In a wrist joint, this part links the housing to the fixed toothed ring of a strain wave gear and keeps the two concentric. Take the rear face of the output bearing as z = 0.

The housing's shelf runs from z = 0 to 6 with a bore of 71; behind it there is room for a diameter of 86. Twelve M3 screws on a 77 circle, the first at 0°, come through bearing and shelf and reach z = 12.5. The toothed ring's face lies at z = 22, and its pilot, 66.99 in diameter, reaches forward to z = 18. Twelve M4 screws on a 75 circle, the first at 15°, come through it and reach z = 11. Both faces get a 0.2 friction foil. The toothed ring carries an O-ring in its face, round the pilot and within a diameter of 69.6, which needs a flat face to seal on. A flexing cup, 63 over its teeth, turns inside in grease, which must not reach the screws. Peak torque is 160 N m. Yearly need: 1,000.

Both neighbours need centring on one axis, so I turn a sleeve from 6061 tube. Its nose, 70.99 in diameter, fits the shelf's bore, and its own bore of 67 takes the ring's pilot. It also leaves 2 mm around the cup.

The body is 85 outside and 15.6 long, which fills the space between the two foils. The screw circles nearly coincide, but they are offset by 15°, so the centres of neighbouring holes are about 10 mm apart. The M3 holes are tapped right through. But the M4 threads reach in to a diameter of 71, which leaves 0.005 mm beside the nose, and a tap that comes out there would score its fit. So the M4 holes are drilled through at 3.3, which stays 0.35 mm clear of the nose, and tapped from the rear only as far as z = 9. That is 2 mm past the screws' tips, and leaves 2.8 mm of the body for the tap's lead. The M3 screws hold over 6.3 mm and the M4 over 10.8. At peak each M4 has to pass 160 / (12 x 0.0375) = 356 N, by friction.

The nose reaches through the shelf to 0.2 mm from the bearing. A step at its tip, 68.4 in diameter, makes room for an O-ring of 1 mm cord, which seals on the bearing's face inside the screws. At the rear, the toothed ring's own O-ring seals on the flat face between the bore and the M4 holes.

CAD program (FreeCAD, mm):

```python
"""Small gear case. Here z = 0 is the joint's output seam, and the output bearing's rear face lies at z = 16."""

import FreeCAD as App
import Part
from FreeCAD import Vector
from math import cos, radians, sin

CLOSE = 0.01  # H6/h5, on the pilots that centre the gear
LEAD = 0.5  # lead-in chamfer
PITCH = {4: 0.7}
SHIM = 0.2
SQUEEZED, GLAND_WIDTH, GLAND_GAP = 0.75, 1.3, 0.2  # an O-ring's room in cords, and the gap left at its inner wall

# J5 and J6
shelf, spigot = 6, 71
bearing_w = 16
ring_bolts = dict(count=12, circle=77, d=3, start=0)
cup_length = 32
spline_w, gear_pilot, case_d = 10, 67, 85
gear_bolts = dict(count=12, circle=75, d=4, start=15)
cord = 1

shelf_z = bearing_w + shelf
plate_z = bearing_w + cup_length
spline_z = plate_z - spline_w
gland_w, gland_h = GLAND_WIDTH * cord, SQUEEZED * cord


def turn(*corners):
    """Revolves corners (diameter, z) about z; a third figure chamfers that corner."""
    spots = [Vector(c[0] / 2, 0, c[1]) for c in corners]
    points = []
    for k, c in enumerate(corners):
        if len(c) == 3:
            for other in (spots[k - 1], spots[(k + 1) % len(spots)]):
                points.append(spots[k] + (other - spots[k]).normalize() * c[2])
        else:
            points.append(spots[k])
    half = Part.Face(Part.makePolygon(points + points[:1]))
    return half.revolve(Vector(0, 0, 0), Vector(0, 0, 1), 360)


def circle_of(b, z):
    """Places on a bolt circle."""
    angles = [radians(b["start"] + k * 360 / b["count"]) for k in range(b["count"])]
    return [Vector(b["circle"] / 2 * cos(a), b["circle"] / 2 * sin(a), z) for a in angles]


def drill(body, at, d, depth):
    """Drilled holes, down from their places."""
    return body.cut([Part.makeCylinder(d / 2, depth + LEAD, p - Vector(0, 0, depth)) for p in at])


def gear_case_holes(body):
    """All are drilled right through. The gear screws' threads stop four pitches before the front, where a tap would score the nose."""
    back, length = spline_z - SHIM, spline_z - shelf_z - 2 * SHIM
    d, pitch = gear_bolts["d"], PITCH[gear_bolts["d"]]
    gear = circle_of(gear_bolts, back)
    body = drill(body, circle_of(ring_bolts, back), ring_bolts["d"], length + LEAD)
    body = drill(body, gear, d, length - 4 * pitch)
    return drill(body, gear, round((d - pitch) * 20) / 20, length + LEAD)


nose, floor, gland = bearing_w + GLAND_GAP, bearing_w + gland_h, spigot - 2 * gland_w
front, back = shelf_z + SHIM, spline_z - SHIM
part = turn((gear_pilot, nose), (gland, nose), (gland, floor), (spigot - CLOSE, floor, 0.3), (spigot - CLOSE, front),
            (case_d, front, LEAD), (case_d, back, LEAD), (gear_pilot, back, 0.3))

result = gear_case_holes(part)
Part.show(result)
```
